A breaker stays latched because a small prop on its trip bar blocks the toe of a steel latch. This note is for that prop.

Take the trip bar's axis as zero. The toe is 6.5 mm wide. Its face stands 10.65 mm in front of the axis and its tip 0.5 mm above it, and it pushes back toward the axis with 12 N, or 20 N while the breaker closes. When the bar has turned 3.9° and lowered the prop, the toe must slip over it, even with a friction of 0.6. On each reset the toe is dragged back across the edge, which must not wear round.

The trip bar is 6 mm thick, moulded in glass polyester. It can have a boss round the prop, 10.5 mm wide, from 3.8 mm behind the axis to 5.5 mm in front, and from 3.2 mm below to 3.8 mm above. Yearly need: 40,000.

The trip point depends on one edge, so that edge has to be hard and stay where it is. Polyester would wear there. I use a flat steel plate, 1.2 mm thick, with the trip bar moulded round its root.

The plate's underside lies on the bar's axis, so its top is 0.7 mm above the toe's tip. Turning the bar by 3.9° lowers the edge by 10.65 mm x sin 3.9° = 0.7 mm, and the toe is free.

It is 6.5 mm wide, like the toe. The toe's face leans 10°, tip foremost, so it bears on the plate's top edge alone, with 20 N / 5.3 mm = 3.8 N/mm. On an edge of 0.1 mm radius, with 115,000 MPa as the contact modulus of steel on steel, that presses with √(3.8 x 115,000 / (π x 0.1)) = about 1,200 MPa. Soft steel would flatten there, so pressure and wear both decide the material: C45, hardened right through to 50 HRC and blackened.

The plate runs 2 mm past the axis, which leaves 1.8 mm of polyester behind it to take the thrust. Polyester also fills a 2.5 mm hole and locks the plate in. One stroke of a compound die pierces and blanks it.

The model, in OpenSCAD:

```openscad
// Catch.

$fn = 96;

// A point of a lever, given from its pivot, once the lever has turned by angle and its pivot lies at about.
function turned(point, angle, about = [0, 0]) =
    about + [cos(angle) * point[0] - sin(angle) * point[1],
             sin(angle) * point[0] + cos(angle) * point[1]];

LATCH_AT = [-22.5, 47];
LATCH_T = 1.2;
LATCH_FACE = -2.9;
LATCH_TONGUE = -13.9;
TOE_L = 3.6;
TOE_BEND = 10;  // the tongue's end is bent back, so that it thrusts toward the trip bar's axis and doesn't wedge the catch down
TOE_AT = [LATCH_FACE - LATCH_T / 2, LATCH_TONGUE + TOE_L];
LATCH_LEAN = 20;
TRIP_AT = [-33, 32];
CATCH_W = 6.5;
CATCH_T = 1.2;
CATCH_R = turned(turned([-LATCH_T / 2, 0.7 - TOE_L], -TOE_BEND, TOE_AT), LATCH_LEAN, LATCH_AT)[0] - TRIP_AT[0];  // it overlaps the latch's toe by 0.7

module oblong(w, h, at = [0, 0], r = 0) {
    translate(at)
        offset(r = r)
            square([w - 2 * r, h - 2 * r], center = true);
}

module catch() {
    linear_extrude(CATCH_T)
        difference() {
            oblong(CATCH_W, CATCH_R + 2, [0, CATCH_R / 2 - 1], 0.6);
            translate([0, 1.5])
                circle(d = 2.5);  // the trip bar is moulded through the hole
        }
}

catch();
```
